A walking frame's trunk hoop hangs on its two legs, and this part joins one side of the hoop to one hip. Measured from the hip axis, rearward and up: the hip pin has a 40 mm foot at (0, 0), a buffer pin has a 16 mm foot at (36, −22), and both pins stand outward. Inboard lies the hoop's side, a steel tube 20 mm thick that reaches from −20 to +20 in height, with a plate 70 × 62 mm on its far side. A therapist must be able to shift the joint along the tube by 70 mm. The hip pin brings up to 250 N m that tilts the part about a fore-and-aft line. 400 a year are needed.

The joint has to slide along the tube, so I don't drill the tube but clamp it between two plates. This one is laser-cut from 8 mm S355, with seats of 40 and 16 mm for the pins' feet, which are welded in from behind. The welds are dressed flush, because the tube lies against that face.

Three M6 threads straddle the tube, at (−27, 23.5), (27, 23.5) and (−20, −23.5). At 23.5 mm from the axis the screws clear the tube by 0.5 mm. The tilting moment pulls at the top, so two of them are there: 250 N m over about 40 mm puts 3.1 kN on each. The plate's thickness gives them 8 mm of thread. They are tapped after welding, so heat can't spoil them.

The outline only follows the holes, 87 mm long and 67 mm high, with 6 mm corners. At least 6 mm of steel stays outside the buffer pin's seat, and 11 mm above the hip pin's.

The part in CadQuery (millimetres):

```python
"""Hanger plate."""

import cadquery as cq

HIP_BUSH = (25, 28, 16.5, 35)
STUD_X = 36
STUD_DROP = 22
STUD_PIN_D = 12
HANGER_T = 8
HANGER_PLATE = [(-36, 31), (-29, -31), (20, -36), (52, -36), (52, 0), (36, 31)]  # from the hip axis
HANGER_SCREWS = [(-27, 23.5), (27, 23.5), (-20, -23.5)]  # the upper two bear the tilting moment
HIP_PIN, STUD_PIN = (HIP_BUSH[0], 40, 7, 2), (STUD_PIN_D, 16, 3, 0)

result = (
    cq.Workplane("XY")
    .polyline(HANGER_PLATE)
    .close()
    .extrude(HANGER_T)
    .edges("|Z")
    .fillet(6)
    .faces(">Z")
    .workplane(origin=(0, 0, 0))
    .hole(HIP_PIN[1])
    .pushPoints([(STUD_X, -STUD_DROP)])
    .hole(STUD_PIN[1])
    .pushPoints(HANGER_SCREWS)
    .hole(6)  # M6
)
```
